- A door's end is pushed against this flap to set it lengthwise on a boring machine. When not wanted, the flap folds up and back over the fence and stays there.
- Datum: the pivot's axis, which runs along the fence, 12 mm above its top and 20 mm behind its front face. The table is 52 mm below the axis.
- Pivot: a fixed bush of 10 mm diameter with a 19 mm head. Between this head and the stop's face are 6.4 mm, of which a wave washer takes 1.64.
- A rule 0.8 mm thick lies on the fence's top.
- Doors are 16 to 30 mm thick and lie on the table, against the fence's front.
- Push from a door: I take 100 N along the pivot's axis.
- Chips gather on the table.
- 600 a year, two for each machine.

Seen from its end, the fence has the flap's hub above it and the flap's leg hanging in front. That shape is cut flat from 4.76 mm S235, the thickness which the bush and the wave washer leave.

The leg is 19 mm wide and rests against the fence's front face, which stops the swing. It ends 4 mm above the table: chips pass under it, and a 16 mm door still meets 12 mm of its height. Its lower front corner is bevelled.

The hub is 19 mm high, so it clears the fence's top by 2.5 mm and the rule with it. Swung over by about 187 degrees, the flap lies on the fence's rear edge, and its weight keeps it there.

The pivot hole is drilled to 10.2 mm and leaves 8.8 mm of steel across the hub. A door pushes farthest from the axis at the toe's front corner, 31 mm in front and 48 mm below, which makes a lever of 57 mm. Even if those 8.8 mm took all of it in bending, 100 N would give 100 x 57 / (8.8 x 4.76² / 6) = 172 N/mm², about three quarters of the yield stress. Paint is kept off the hole and the rubbing faces around it.

CAD program (CadQuery, mm):

```python
"""Stop flap."""

import cadquery as cq

TAB_T = 4.76
FENCE = 40
PIVOT_RISE = 12
FLAP_HUB = 19
FLAP_BUSH_D = 10
FLAP_REACH = 39
FLAP_GAP = 4  # from its toe to the table
FLAP_BEVEL_W, FLAP_BEVEL_H = 8, 16

hub, toe = FLAP_HUB / 2, FLAP_GAP - FENCE - PIVOT_RISE
flap = (
    cq.Workplane("XZ")
    .moveTo(0, -hub)
    .lineTo(FENCE / 2, -hub)
    .lineTo(FENCE / 2, toe)
    .lineTo(FLAP_REACH - FLAP_BEVEL_W, toe)
    .lineTo(FLAP_REACH, toe + FLAP_BEVEL_H)
    .lineTo(FLAP_REACH, hub)
    .lineTo(0, hub)
    .threePointArc((-hub, 0), (0, -hub))
    .close()
    .extrude(TAB_T)
    .edges("|Y")
    .filter(lambda e: e.Center().x > FENCE / 2 + 1)
    .fillet(2)
)
bore = cq.Workplane("XZ").circle((FLAP_BUSH_D + 0.2) / 2).extrude(TAB_T)

result = flap.cut(bore)
```
